The front axle of a 10 t mining loader hangs under two seats, and we need the piece that forms one of them. It fills the 220 mm gap between two upright 30 mm frame plates. Take the middle of its underside as datum, x along the machine: the axle's 460 × 190 mm flange, 40 mm thick, bears there and is held by four M24 × 80 bolts from below at x ±170, y ±50. A boom stop 110 mm long and 150 mm wide stands on top, from x −140 to −30. Each seat carries 132 kN at rest and 68 kNm of drive torque about the axle, and in digging the boom presses on its stop with up to 290 kN. It works in mud and shock. We use 300 a year.

The drive torque sets the thickness. Over the 340 mm between bolt rows, 68 kNm makes 200 kN, or 100 kN a bolt. Each bolt sits 60 mm from a frame plate, so about 120 mm of plate width bends under 6 kNm. At 40 mm thick that is 6 kNm / 32 cm³ = 188 MPa, which S355 bears.

The 40 mm also gives the M24 bolts 1.7 diameters of thread, and after the 40 mm flange an 80 mm bolt ends flush with the top. So the holes are tapped straight through and no nuts have to be reached between the plates.

The pad is a plain plasma-cut rectangle, 480 × 220 mm, welded to both frame plates along its length. It is 20 mm longer than the axle's flange. The boom stop keeps 18 mm clear of the nearest threads. Its load passes straight down into the axle's flange, at 18 MPa.

The model, in CadQuery:

```python
"""Axle pad."""

import cadquery as cq

SLOT = 220
PAD_T = 40
PAD_L = 480
AXLE_BOLTS = [(x, y) for x in (-170, 170) for y in (-50, 50)]

result = (
    cq.Workplane("XY")
    .rect(PAD_L, SLOT)
    .extrude(PAD_T)
    .faces(">Z")
    .workplane(origin=(0, 0, PAD_T))
    .pushPoints(AXLE_BOLTS)
    .hole(24)
)
```
